In a steered wheel drive, this part joins a slewing ring to the traction motor above it and clamps the ring's inner race to the gearbox below. The datum is the steering axis and the race's top face.

- Inner race: bore 115, outside diameter 176, twelve 9 mm holes on a 139 circle, the first at 0°. M8 screws pass from above through race and gear into the gearbox. The outer race stands still close around it.
- Motor: flange face at height 28, 130 square, spigot 110 x 5, four M8 screws on a 145 circle from 45°.
- The gearbox's input sleeve, 36 in diameter, rises inside to height 14.
- A steering stop arm lies at height 28 on two M8 screws at (75, ±22).
- Load: 2.6 kN of traction at the floor, 318 mm below the race's middle.
- 200 a year.

Traction tilts the drive with 2.6 kN x 318 mm = 830 N m. Over twelve screws on 139 mm that is about 2 kN on the worst one, so the adapter must be a stiff clamping ring. It is turned from C45, 174 across and 28 high; 176 would leave nothing to the standing outer race.

Turning also centres both neighbours. A 5 mm pilot of 114.94 enters the race, and a 110 seat, 7 deep, takes the motor's 5 mm spigot without touching bottom. The 90 mm bore clears the input sleeve.

The twelve M8 heads sink into counterbores 15 wide and 13 deep, because motor flange and stop arm lie over them. That leaves 15 mm under each head. The motor's tapped holes fall midway between screws, with about 7 mm of wall to the counterbores. Blackening adds almost nothing to the fits.

The part in OpenSCAD (millimetres):

```openscad
// Motor adapter. Clamps the slewing ring to the gearbox and seats a 130 mm servo flange.

$fn = 96;
eps = 0.01;

SLEW_ID = 115;
SLEW_INNER_PCD = 139;
ADAPTER_H = 28;
MOTOR_PCD = 145;
MOTOR_SPIGOT = 110;
ARM_HOLES = [[75, -22], [75, 22]];
CLEAR_M8 = 9;  // ISO 273, medium

function ring_of(d, count, start = 0) =
    [for (k = [0 : count - 1]) d / 2 * [cos(start + k * 360 / count), sin(start + k * 360 / count)]];

module bores(spots, d, z0, z1) {
    for (p = spots)
        translate([p[0], p[1], z0])
            cylinder(d = d, h = z1 - z0);
}

INNER_HOLES = ring_of(SLEW_INNER_PCD, 12);
MOTOR_HOLES = ring_of(MOTOR_PCD, 4, 45);
ADAPTER_R = 87;
ADAPTER_BORE_R = 45;
ADAPTER_PILOT = 5;
ADAPTER_SEAT = 7;
ADAPTER_SINK = [15, 13];  // diameter, depth
ADAPTER = [
    [ADAPTER_BORE_R, -ADAPTER_PILOT],
    [SLEW_ID / 2 - 1, -ADAPTER_PILOT],
    [SLEW_ID / 2 - 0.03, 1 - ADAPTER_PILOT],
    [SLEW_ID / 2 - 0.03, 0],
    [ADAPTER_R - 0.5, 0],
    [ADAPTER_R, 0.5],
    [ADAPTER_R, ADAPTER_H - 0.5],
    [ADAPTER_R - 0.5, ADAPTER_H],
    [MOTOR_SPIGOT / 2 + 0.5, ADAPTER_H],
    [MOTOR_SPIGOT / 2, ADAPTER_H - 0.5],
    [MOTOR_SPIGOT / 2, ADAPTER_H - ADAPTER_SEAT],
    [ADAPTER_BORE_R, ADAPTER_H - ADAPTER_SEAT]
];

module adapter() {
    difference() {
        rotate_extrude($fn = 360) polygon(ADAPTER);
        bores(INNER_HOLES, CLEAR_M8, -eps, ADAPTER_H + eps);
        bores(INNER_HOLES, ADAPTER_SINK[0], ADAPTER_H - ADAPTER_SINK[1], ADAPTER_H + eps);
        bores(MOTOR_HOLES, 8, -eps, ADAPTER_H + eps);
        bores(ARM_HOLES, 8, -eps, ADAPTER_H + eps);
    }
}

adapter();
```
